The idler wheel of a rubber track sits in a fork that can be moved lengthwise to tension the track. This part is the fork's stem, which slides in a fixed guide. Measure z along the stem from the fork's head plate, with the fork at its home position.

- Guide: greased square bore of 50 mm, from z = 50 to z = 210.
- Travel from home: 45 mm in, 20 mm out, adjusted by hand now and then.
- The idler's axle is at z = -150 and should stay within 1.5 mm of the line sideways. A turning machine pushes it sideways with up to 1.6 kN.
- A 41.5 mm square plug with the tension rod fits in the far end.
- An M8 stop screw goes into the inboard side at z = 115.
- The far end must not pass z = 185, or it meets the tension nuts when drawn in.
- Mud and water. 400 a year.

A square stem in a square guide cannot turn, and a hollow one takes the plug. I start from 50 x 50 x 4 mm tube in S235, sawn to 179 mm. As bought it would jam in a 50 mm bore, so 0.5 mm is milled off two adjacent faces to bring it to 49.5 mm.

Length keeps the idler straight. Fully out, 109 mm of stem is still in the guide. With 0.5 mm of play the axle, 220 mm beyond the guide's mouth, can move 0.25 + 0.5 x 220 / 109 = 1.3 mm off line.

There the side push gives 1,600 x 220 = 352 N m, about 38 MPa in the tube.

The stop screw's M8 hole goes through the inboard wall, which is not milled and keeps its full 4 mm for the thread. The stem runs greased in the guide.

The model, in build123d:

```python
"""Fork slider."""

from functools import cache
from build123d import *

TUBE_R = 6
SLIDER_TUBE, SLIDER_WALL, SLIDER_L = 50, 4, 179
SLIDER_PLAY = 0.5  # milled off two faces of the slider, which runs greased in the guide
SLIDER = SLIDER_TUBE - SLIDER_PLAY
HEAD_Y = -385
STOP_Y = -270
STOP_SCREW = 8
RIVET_HOLE = 9
RIVET_SINK = 10
UP = (Align.CENTER, Align.CENTER, Align.MIN)
X, Y, Z = Vector(1, 0, 0), Vector(0, 1, 0), Vector(0, 0, 1)


def frame(origin, z, x):
    return Location(Plane(origin=origin, x_dir=x, z_dir=z))


def tube(w, h, wall, radius, length, top=(), under=(), d=RIVET_HOLE, sink=RIVET_SINK):
    """Hollow section along Z, with countersunk holes at the given (x, z) through its +Y and -Y walls."""
    with BuildPart() as part:
        with BuildSketch():
            RectangleRounded(w, h, radius)
            RectangleRounded(w - 2 * wall, h - 2 * wall, radius - wall, mode=Mode.SUBTRACT)
        extrude(amount=length)
        if top or under:
            with Locations(*[frame((x, side * h / 2, z), Y * side, X) for side, holes in ((1, top), (-1, under)) for x, z in holes]):
                CounterSinkHole(d / 2, sink / 2, h / 2, 90)
    return part.part


SLIDER_CENTRE, STOP_HOLE_Z = (-SLIDER_PLAY / 2, SLIDER_PLAY / 2), STOP_Y - HEAD_Y


@cache
def make_fork_slider():
    with BuildPart() as part:
        with Locations(SLIDER_CENTRE):
            add(tube(SLIDER_TUBE, SLIDER_TUBE, SLIDER_WALL, TUBE_R, SLIDER_L))
        Box(SLIDER, SLIDER, SLIDER_L, align=UP, mode=Mode.INTERSECT)
        with Locations(frame((SLIDER / 2, 0, STOP_HOLE_Z), X, Z)):  # also vents the slider while it is welded
            Hole(STOP_SCREW / 2, SLIDER / 2)
    return part.part


result = make_fork_slider()
```
